Grippers bolt to the last piece of a palletizing robot, which this is. It must suit ISO 9409-1-100-6-M8: six M8 on a 100 mm circle, a 63 H7 recess and an 8 H7 pin hole.

Datum: the front face of the last reducer's output, with the turning axis at its centre.

- The output is 88 mm across and stands 7 mm proud of its fixed case. It has 12 M6 threads on a 76 mm circle, and a 6 mm dowel, 26 mm off the axis, that stands out by 4 mm. The dowel lies midway between two threads, on the side of the 8 mm pin hole.
- A grease plug, 14 mm across, sits in its middle and must stay within reach.
- To set zero, a 6 mm gauge pin enters from the front, 66 mm off the axis and opposite the 8 mm pin hole, and goes on through a clearance hole in the fixed case into a reamed hole in the wrist behind it.
- The tool's face should be no more than 20 mm ahead of the datum.
- Loads: 2.6 kN across, 200 mm ahead of the tool's face; 410 N m of torque.
- 300 a year; grippers are changed often.

The standard fixes the front and the reducer fixes the back, so the work lies in joining them in little length. The disc is 17 mm thick. A recess at the back fits 3 mm over the output and centres it, which puts the tool's face 14 mm ahead of the datum.

Twelve M6 screws with sunk heads hold it. The load acts 214 mm ahead of the joint and tilts it with 560 N m, or 4 × 560 / (12 × 0.076) = 2.5 kN on the worst screw, well below its preload. Friction carries the torque, which is 410 / 0.038 = 10.8 kN at the screws' circle, and the 2.6 kN across: 13.4 kN in all. Screws of class 12.9, at 14 kN each, grip with 12 × 14 × 0.12 = 20 kN. Class 8.8, at 9 kN each, would give only 13 kN, so the screws must be 12.9. The dowel stands in a slot that points at the axis, so it sets only the angle and doesn't fight the recess.

A 40 mm hole in the middle leaves the grease plug open. The gauge pin needs metal at 66 mm radius, outside the 125 mm front, so a thin collar of 144 mm runs round the back.

C45 threads stand repeated gripper changes. The fixed case lies 4 mm behind the disc, so if they ran right through, a gripper's screw that entered by 21 mm would jam the axis. The holes are therefore drilled through at 6.8 mm but tapped only 14 mm deep, which is 1.75 times the screw's diameter, and a longer screw binds where the thread runs out. Such a screw doesn't clamp the gripper, so the robot's manual must give 14 mm as the limit. The part is turned, drilled from both sides, milled for the dowel's slot and blackened.

The model, in CadQuery:

```python
"""Tool flange. z = 0 is the back of its collar, 3 mm behind the datum, and +z points to the tool. J6 is the robot's last axis."""

import cadquery as cq

PIN = 6  # mastering: each axis has a reamed hole on both its links, and the gauge's pin enters both at one angle only
DOWEL_FREE = 4.5  # the depth of the blind hole for the dowel's free end
SLOT_LENGTH, SLOT_WIDTH = 8, 6.03  # a dowel beside a spigot sets only the angle: its free end stands in a slot that points at the axis
EDGE_BREAK = 0.4  # on the cut edges that a hand or a lead meets
OUT_D, OUT_CIRCLE, OUT_COUNT = 88, 76, 12  # J6's reducer
TOOL_D, TOOL_T, TOOL_CIRCLE, TOOL_RECESS, TOOL_RECESS_DEPTH, TOOL_PIN, TOOL_PILOT = 125, 17, 100, 63, 6, 8, 3  # ISO 9409-1-100-6-M8
TOOL_BORE, TOOL_DOWEL_R, TOOL_COLLAR, TOOL_COLLAR_T, J6_PIN = 40, 26, 144, 6, (-66, 0)  # J6's mastering pin goes through the collar

RECESS_Z = TOOL_T - TOOL_RECESS_DEPTH
TOOL_FLANGE = [
    (TOOL_COLLAR / 2 - 1, 0),
    (TOOL_COLLAR / 2, 1),
    (TOOL_COLLAR / 2, TOOL_COLLAR_T - EDGE_BREAK),
    (TOOL_COLLAR / 2 - EDGE_BREAK, TOOL_COLLAR_T),
    (TOOL_D / 2, TOOL_COLLAR_T),
    (TOOL_D / 2, TOOL_T - 1),
    (TOOL_D / 2 - 1, TOOL_T),
    (TOOL_RECESS / 2 + 0.5, TOOL_T),
    (TOOL_RECESS / 2, TOOL_T - 0.5),
    (TOOL_RECESS / 2, RECESS_Z),
    (TOOL_BORE / 2 + EDGE_BREAK, RECESS_Z),
    (TOOL_BORE / 2, RECESS_Z - EDGE_BREAK),
    (TOOL_BORE / 2, TOOL_PILOT + EDGE_BREAK),
    (TOOL_BORE / 2 + EDGE_BREAK, TOOL_PILOT),
    (OUT_D / 2, TOOL_PILOT),
    (OUT_D / 2, 0.5),
    (OUT_D / 2 + 0.5, 0),
]

back = cq.Workplane("XY")
pilot = cq.Workplane("XY", origin=(0, 0, TOOL_PILOT))
top = cq.Workplane("XY", origin=(0, 0, TOOL_T))

flange = cq.Workplane("XZ").polyline(TOOL_FLANGE).close().revolve(360, (0, 0, 0), (0, 1, 0))

# M8: the drill comes out at the back but the thread ends before it, so no screw reaches the fixed case
flange = (
    flange.copyWorkplane(top)
    .polarArray(TOOL_CIRCLE / 2, 30, 360, 6)
    .hole(6.8)
    .copyWorkplane(top)
    .polarArray(TOOL_CIRCLE / 2, 30, 360, 6)
    .hole(8, 14)
)

# tool pin
flange = flange.copyWorkplane(top).pushPoints([(TOOL_CIRCLE / 2, 0)]).hole(TOOL_PIN)

# J6 pin
flange = flange.copyWorkplane(back).pushPoints([J6_PIN]).circle(PIN / 2).cutBlind(TOOL_COLLAR_T)

# reducer screws
flange = (
    flange.copyWorkplane(top)
    .polarArray(OUT_CIRCLE / 2, 180 / OUT_COUNT, 360, OUT_COUNT)
    .cboreHole(6.6, 10.5, 7)
)

# Breaks the edges of holes, or of their counterbores.
flange = flange.edges(">Z").filter(lambda e: e.radius() < 6).chamfer(EDGE_BREAK)

# dowel slot
flange = (
    flange.copyWorkplane(pilot)
    .pushPoints([(TOOL_DOWEL_R, 0)])
    .slot2D(SLOT_LENGTH, SLOT_WIDTH)
    .cutBlind(DOWEL_FREE)
)

result = flange
```
